- Moving contact of a thumb switch in a toy's handset: it joins one long land to either of two others, or to neither at rest.
- Datum: the board's copper face, z = 0, and the switch's centre, x = 0.
- It hangs under a plastic carrier whose flat face is at z = 5.7, between two ribs 4.8 apart, held by one 2.6 mm screw.
- It must touch the board at x = -10.7 and +10.7 at rest, and moves 4 mm either way with the carrier. The board ends at x = 16.5 on both sides.
- Contact force: about 0.6 N at each point; more would tire a child's thumb.
- Current 0.4 A, up to 1.1 A for moments.
- Gold-faced lands, no grease, many thousands of strokes.
- 100,000 pieces a year.

The part is a spring and a conductor at once, so I use phosphor bronze strip, 0.15 mm thick, blanked and bent.

It is symmetrical: a flat middle with a 2.8 mm screw hole, and a leg bent down at 44° on each side, which sits at about 38° in the closed handset. A width of 4.6 mm fits between the ribs, which keep it from turning round its one screw.

Each leg is bent further than it sits, so that it is pushed back about 0.8 mm as the handset closes. That gives the 0.6 N. A wiper with its free legs at 38° only just reaches the board, and presses on it with no force. At 44° the noses lie 0.8 mm lower. The stress at the bend is 0.6 N x 7.7 mm / 0.0173 mm³ = 270 MPa, which hard bronze bears for long service. A thicker strip would be stiffer, and the force would depend more on moulding tolerances.

The ends turn up through a 0.8 mm radius, so a rounded nose slides on the gold in both directions and no cut edge scrapes it.

The part in FreeCAD (millimetres):

```python
"""Wiper, drawn upside down and with its legs free, so that their noses reach 0.8 past the board's copper.

z = 0 is the carrier's flat face, and z points to the board, whose copper is at z = 5.7. The wiper's length, along x in the brief, runs along y here.
"""

import math

import FreeCAD as App
import Part
from FreeCAD import Vector

SCREW_HOLE = 2.8


def polar(r, angle, about=(0, 0)):
    return about[0] + r * math.cos(math.radians(angle)), about[1] + r * math.sin(math.radians(angle))


BOARD_T = 1.2


def bent_strip(start, steps, width, thick):
    """A bent strip, drawn on the plane of y and z: steps of (straight, bend angle, inner radius) along its underside."""
    def point(at):
        return Vector(-width / 2, *at)

    sides = []
    ends = []
    for lift in (0, thick):
        at, way = (start[0], start[1] + lift), 0
        side = []
        ends.append([at])
        for straight, angle, inner in steps:
            if straight:
                to = polar(straight, way, at)
                side.append(Part.LineSegment(point(at), point(to)).toShape())
                at = to
            if angle:
                r = inner + (thick - lift if angle > 0 else lift)
                turn = math.copysign(90, angle)
                centre = polar(r, way + turn, at)
                mid = polar(r, way - turn + angle / 2, centre)
                to = polar(r, way - turn + angle, centre)
                side.append(Part.Arc(point(at), point(mid), point(to)).toShape())
                at, way = to, way + angle
        ends[-1].append(at)
        sides.append(side)
    first, last = [Part.LineSegment(point(low), point(high)).toShape() for low, high in zip(*ends)]
    under, over = sides
    face = Part.Face(Part.Wire(under + [last] + over[::-1] + [first]))
    return face.extrude(Vector(width, 0, 0))


CARRIER_Z = 2.2
SWITCH_BOARD_Z = -4.7
WIPER_W = 4.6
WIPER_T = 0.15
WIPER_ANGLE, FREE_ANGLE = 38, 44  # of the legs as they sit on the board, and as they are bent
WIPER_FLAT, WIPER_R = 3, 0.8
WIPER_LEG = (CARRIER_Z - SWITCH_BOARD_Z - BOARD_T - WIPER_T - (2 * WIPER_R + WIPER_T) * (1 - polar(1, WIPER_ANGLE)[0])) / polar(1, WIPER_ANGLE)[1]
WIPER_STEPS = [(WIPER_FLAT, FREE_ANGLE, WIPER_R), (WIPER_LEG, -WIPER_ANGLE - 25, WIPER_R), (1, 0, 0)]

half = bent_strip((0, 0), WIPER_STEPS, WIPER_W, WIPER_T)
wiper = half.fuse(half.mirror(Vector(0, 0, 0), Vector(0, 1, 0))).removeSplitter()
wiper = wiper.cut(Part.makeCylinder(SCREW_HOLE / 2, WIPER_T))

result = wiper
Part.show(result)
```
